- A short post of a toy block system. Two carry a robot's controller; two carry its battery cradle.
- Datum: centre of the foot's face, with the post's axis upwards.
- Foot: a neighbour's stud, 4.18 mm thick with its centre 2.2 mm above its face, enters from one side and must stop on the axis.
- Head: at 30 mm height the next piece offers a groove, 4.1 mm round, centred 2.2 mm deep behind a 3 mm slot.
- Neighbours stand on a 15 mm grid all round.
- Load: 10 N along the post; in the cradle 1 N across it, just beyond the head.
- Pupils push it together and pull it apart for years, indoors.
- 40,000 a year.

The grid sets the outside at 15 x 15 x 30 mm. Solid, that would be a thick lump to mould, so the post is an angle: two walls of 1.8 mm at right angles between a 2 mm head and a 4.2 mm foot. The loads are small, and the open corner lets the steel that forms the inside draw straight out.

The foot is thicker because it holds the groove. Flattened at 3 mm depth, the groove leaves 1.2 mm above it. It is open on one side only and closes 2.15 mm past the axis, so the neighbour's stud stops in the centre without measuring.

The head carries a stud with the rib's section in both directions, so a groove can slide over it from any side. At 4.18 mm it is 0.08 mm over the groove, and friction holds the joint. PA6 is tough and slides well, which suits joints that are opened again and again. Both walls have keyhole windows on the grid.

The model, in CadQuery:

```python
"""Girder 30."""

import math
import cadquery as cq

GRID = 15
HALF = 7.5
LONG = 30
EDGE = 0.2  # broken edges
DRAFT = 1
GROOVE_D, GROOVE_AT, GROOVE_SLOT = 4.1, 2.2, 3  # round undercut, its centre under the face, its mouth
FLAT = 3
STUD_D, STUD_NECK, STUD_H = GROOVE_D + 0.08, 2.8, 2.9  # friction fit
STUD_ROOT = 0.3
GROOVE_END = GROOVE_D / 2 + 0.1  # a blind groove stops this far past its stud's centre
GIRDER_WALL, GIRDER_END, GIRDER_FOOT = 1.8, 2, 4.2
KEYHOLE_L, KEYHOLE_W, KEYHOLE_D = 8, 2.8, 4.2


def bar(length, diameter, neck, bottom, top):
    """A round bar along y with a straight neck below and a flat top."""
    r = diameter / 2
    neck_z = GROOVE_AT - math.sqrt(r**2 - (neck / 2) ** 2)
    top_x = math.sqrt(r**2 - (top - GROOVE_AT) ** 2)
    return (
        cq.Workplane("XZ")
        .moveTo(-neck / 2, bottom)
        .lineTo(neck / 2, bottom)
        .lineTo(neck / 2, neck_z)
        .threePointArc((r, GROOVE_AT), (top_x, top))
        .lineTo(-top_x, top)
        .threePointArc((-r, GROOVE_AT), (-neck / 2, neck_z))
        .close()
        .extrude(length / 2, both=True)
    )


def groove(length, depth=FLAT):
    """The room of a groove along y, above the face z = 0."""
    return bar(length, GROOVE_D, GROOVE_SLOT, 0, depth)


def stud():
    """A stud has the rib's section both ways, so it enters a groove from any side."""
    rib = bar(HALF, STUD_D, STUD_NECK, -STUD_ROOT, STUD_H)
    return rib.intersect(rib.rotate((0, 0, 0), (0, 0, 1), 90))


def keyholes(length):
    """The keyholes of the +x face."""
    places = [(0, z) for z in (HALF, HALF + GRID) if z < length]
    depth = GIRDER_WALL + 0.4
    return (
        cq.Workplane("YZ", origin=(HALF, 0, 0))
        .pushPoints(places)
        .rect(KEYHOLE_W, KEYHOLE_L)
        .extrude(-depth)
        .pushPoints(places)
        .circle(KEYHOLE_D / 2)
        .extrude(-depth)
    )


length = LONG
foot = GIRDER_FOOT

pocket = (
    cq.Workplane("YZ", origin=(-HALF, 0, 0))
    .center(HALF - GIRDER_WALL - GRID / 2, (foot + length - GIRDER_END) / 2)
    .rect(GRID, length - foot - GIRDER_END)
    .extrude(GRID - GIRDER_WALL, taper=DRAFT)
)
windows = keyholes(length)

result = (
    cq.Workplane("XY")
    .box(GRID, GRID, length, centered=(True, True, False))
    .edges()
    .chamfer(EDGE)
    .cut(pocket)
    .cut(windows)
    .cut(windows.rotate((0, 0, 0), (0, 0, 1), 90))
    .union(stud().translate((0, 0, length)))
    .cut(groove(GRID).translate((0, GROOVE_END - HALF, 0)))
)
```
